- Closes the rod end of a small hydraulic cylinder, guides the rod, and lets oil in and out there.
- Datum: the barrel's end face.
- Barrel: 16 mm outside, thread M15 x 0.5 for the first 4.2 mm, then a cone to the honed 14 mm bore, which starts 5.3 mm in.
- Rod: 5.95 mm, ground.
- Hose connection: M4 banjo on a copper washer 7 mm across and 0.5 mm thick. Its screw reaches 3.5 mm below the washer. On half of the cylinders the hose lies back along the barrel, and its fitting's underside is 0.6 mm above the washer.
- Pressure 34 bar, at times 95. At full stroke the piston may press on the gland with 1,460 N.
- Must unscrew for new seals.
- 800 a year; mineral oil, sand outside.

I turn this from brass C360, which guides a steel rod well and takes the fine thread cleanly. Three millimetres of M15 x 0.5 carry 1,460 N at roughly 21 N/mm² in shear.

The spigot reaches 9.5 mm in, so that the 11 x 1.5 O-ring lies wholly in the honed bore, past thread and cone. Its groove, 11.4 mm at the root, squeezes it by 13%. A 6 x 1.5 ring near the outer end seals the rod.

The banjo settles the head. Its flat must lie far enough out for the fitting to clear the barrel: at 7.5 mm from the axis it does so by 0.6 mm. A 17 mm head leaves that flat 8 mm wide, enough for the washer, where a 16 mm head would leave 5.6. A second flat opposite makes it 15 mm for a spanner.

Inside, the bore is opened to 7.5 mm from the spigot past the port, so oil flows along the rod. Beyond that, the 6 mm bore guides it on both sides of its seal.

The part in build123d (millimetres):

```python
"""Gland. Screws into the barrel's end, z = 0; one O-ring seals the barrel and one the rod. Its two flats take a 15 mm spanner, and one is the banjo's sealing face."""

import math
from build123d import *

BORE = 14
BARREL_D = 16
ROD_D = 6
GLAND_IN = 9.5
GLAND_OUT = 12
GLAND_PORT = 4
GLAND_THREAD = 15
SEAL_ROOT = 11.4
ROD_SEAL = 9.3
GLAND_SEAL = -7.3  # the barrel seal's place on the gland: the land behind its groove lies in the honed bore
HEAD_D = 17
GLAND_FLAT = 7.5


def polar(radius, degrees, centre=(0, 0)):
    return centre[0] + radius * math.cos(math.radians(degrees)), centre[1] + radius * math.sin(math.radians(degrees))


def heading(a, b):
    return math.degrees(math.atan2(b[1] - a[1], b[0] - a[0]))


def turning(a, b, c):
    return (heading(b, c) - heading(a, b) + 180) % 360 - 180


def path(points, closed=False):
    """Lines through (x, y) points; a third number rounds that corner."""
    corners, edges = [], []
    for k, p in enumerate(points):
        if len(p) < 3:
            corners.append([p])
            continue
        a, c = points[k - 1], points[(k + 1) % len(points)]
        turn = turning(a, p, c)
        back = p[2] * math.tan(math.radians(abs(turn) / 2))
        middle = polar(math.hypot(back, p[2]) - p[2], heading(a, p) + turn / 2 + math.copysign(90, turn), p)
        corners.append([polar(back, heading(p, a), p), middle, polar(back, heading(p, c), p)])
    for k, corner in enumerate(corners):
        if len(corner) == 3:
            edges.append(Edge.make_three_point_arc(*corner))
        if closed or k + 1 < len(corners):
            edges.append(Edge.make_line(corner[-1], corners[(k + 1) % len(corners)][0]))
    return Wire(edges)


def outline(points):
    """A face inside those points, looking up +Z."""
    area = sum(a[0] * b[1] - b[0] * a[1] for a, b in zip(points, points[1:] + points[:1]))
    return Face(path(points if area > 0 else points[::-1], closed=True))


def half_section(points):
    """(radius, z) points as the face to revolve about Z."""
    return Plane.XZ * outline(points)


def facing(x, y, z, way, x_dir=None):
    """A place whose Z points that way."""
    return Plane((x, y, z), x_dir=x_dir, z_dir=way).location


EAST = (1, 0, 0)
ON_BASE = (Align.CENTER, Align.CENTER, Align.MIN)

spigot, thread, head, rod, root = BORE / 2 - 0.03, GLAND_THREAD / 2, HEAD_D / 2, ROD_D / 2, SEAL_ROOT / 2
with BuildPart() as gland:
    revolve(half_section([(3.75, -GLAND_IN), (spigot - 0.3, -GLAND_IN), (spigot, 0.3 - GLAND_IN), (spigot, GLAND_SEAL - 1), (root, GLAND_SEAL - 1), (root, GLAND_SEAL + 1), (spigot, GLAND_SEAL + 1),
                          (spigot, -4.4), (thread, -4), (thread, -1), (thread - 0.45, -1), (thread - 0.45, 0),
                          (head, 0), (head, GLAND_OUT - 1), (head - 1, GLAND_OUT), (rod, GLAND_OUT), (rod, ROD_SEAL + 1), (4.25, ROD_SEAL + 1), (4.25, ROD_SEAL - 1), (rod, ROD_SEAL - 1), (rod, GLAND_PORT + 2.2), (3.75, GLAND_PORT + 2.2)]))
    with Locations(*[(side * (GLAND_FLAT + 1), 0, 0) for side in (1, -1)]):
        Box(2, BARREL_D, GLAND_OUT, align=ON_BASE, mode=Mode.SUBTRACT)
    with Locations(facing(GLAND_FLAT, 0, GLAND_PORT, EAST)):
        Hole(2, GLAND_FLAT)  # M4

result = gland.part
```
